A 4 kW, eight-pole servo motor has no casing: its 78 mm stator stack is also its frame, between two end brackets. Design the sheet it is stacked from. Datum: motor axis, y up.

- Rotor: 105 across, 2000 rpm; 0.8 T in the gap, 2.0 mWb a pole, 133 Hz.
- Winding: 36 slots, each with 14 turns of two 1.3 mm wires, laid in one wire at a time, plus 0.25 mm insulation.
- Brackets: cross-shaped outline, 174 over flats, arms 106 wide, 171 round in the corners; room for end turns 149 across.
- M8 bolts at (±76, ±42) clamp the stack.
- 6 mm pins at (-26, 80) and (26, -80) align it.
- The edges face oil and coolant and will be painted.
- 390,000 a year, at 156 a motor.

At 390,000 a year a progressive die is the clear choice, punching M400-50A sheet of 0.5 mm, thin enough for 133 Hz.

The bore is 107, a running gap of 1 mm. Teeth have parallel flanks 4.8 wide, so their flux density stays even: 0.8 × 9.3 / 4.8 = 1.55 T. Each slot runs out to a radius of 71.5 and has about 97 mm² for 37 mm² of copper, a fill of 38 %, which leaves room for enamel and liners. Its mouth is 2.5 wide, enough for a 1.3 mm wire.

Behind the slots 14 mm of iron carries half a pole's flux: 1.0 mWb / (14 × 78 mm) = 0.9 T. That leaves enough to put the holes in the yoke: 9 mm for the bolts and 6.1 for the pins. The outline matches the brackets, with corners rounded by 4 and roots by 2.

CAD program (build123d, mm):

```python
"""Stator lamination."""

import math
from build123d import *

FRAME = 174  # across flats
ARM = 106  # width of each flat, between the corner channels
YOKE_D = 171  # floor of the channels
ARM_R, ROOT_R = 4, 2
AXIS_H = FRAME / 2
CLEAR = {3: 3.4, 4: 4.5, 5: 5.5, 8: 9}


def four(x, y):
    return [(x, y), (-x, y), (-x, -y), (x, -y)]


TIE_BOLTS = four(76, 42)
STACK_PINS = [(-26, 80), (26, -80)]
STACK_PIN_HOLE = 6.1
SHEET_T, SLOTS, BORE_D = 0.5, 36, 107
TOOTH_W, SLOT_MOUTH, SLOT_LIP, SLOT_IN, SLOT_OUT, SLOT_R = 4.8, 2.5, 54.5, 55.7, 71.5, 2.5


def body_outline(inset=0, cut=None):
    """The cross-shaped section of stack and brackets; cut narrows the top flat on its +x side."""
    with BuildSketch() as outline:
        Rectangle(FRAME - 2 * inset, ARM - 2 * inset)
        Rectangle(ARM - 2 * inset, FRAME - 2 * inset)
        if cut:
            with Locations((cut, ARM / 2)):
                Rectangle(ARM, ARM, align=Align.MIN, mode=Mode.SUBTRACT)
        Circle(YOKE_D / 2 - inset)
        corners = outline.vertices().filter_by(lambda v: math.hypot(v.X, v.Y) > AXIS_H)
        roots = outline.vertices().filter_by(lambda v: math.hypot(v.X, v.Y) < AXIS_H and min(abs(v.X), abs(v.Y)) > 1)
        fillet(corners, ARM_R)
        fillet([v for v in outline.vertices() if any(v.distance(root) < 0.01 for root in roots)], ROOT_R)
    return outline.sketch


def slot_half(x, inset=0):
    """Half the width of a slot at x, between teeth with parallel flanks."""
    a = math.pi / SLOTS
    return x * math.tan(a) - (TOOTH_W / 2 + inset) / math.cos(a)


SLOT_POINTS = [(BORE_D / 2 - 1, SLOT_MOUTH / 2), (SLOT_LIP, SLOT_MOUTH / 2), (SLOT_IN, slot_half(SLOT_IN)), (SLOT_OUT, slot_half(SLOT_OUT))]

with BuildSketch() as slot:
    Polygon(*[(x, -y) for x, y in SLOT_POINTS], *SLOT_POINTS[::-1], align=None)
    fillet(slot.vertices().group_by(Axis.X)[-1], SLOT_R)
with BuildPart() as lamination:
    with BuildSketch():
        add(body_outline())
        Circle(BORE_D / 2, mode=Mode.SUBTRACT)
        with PolarLocations(0, SLOTS):
            add(slot.sketch, mode=Mode.SUBTRACT)
        with Locations(*TIE_BOLTS):
            Circle(CLEAR[8] / 2, mode=Mode.SUBTRACT)
        with Locations(*STACK_PINS):
            Circle(STACK_PIN_HOLE / 2, mode=Mode.SUBTRACT)
    extrude(amount=SHEET_T)

result = lamination.part
```
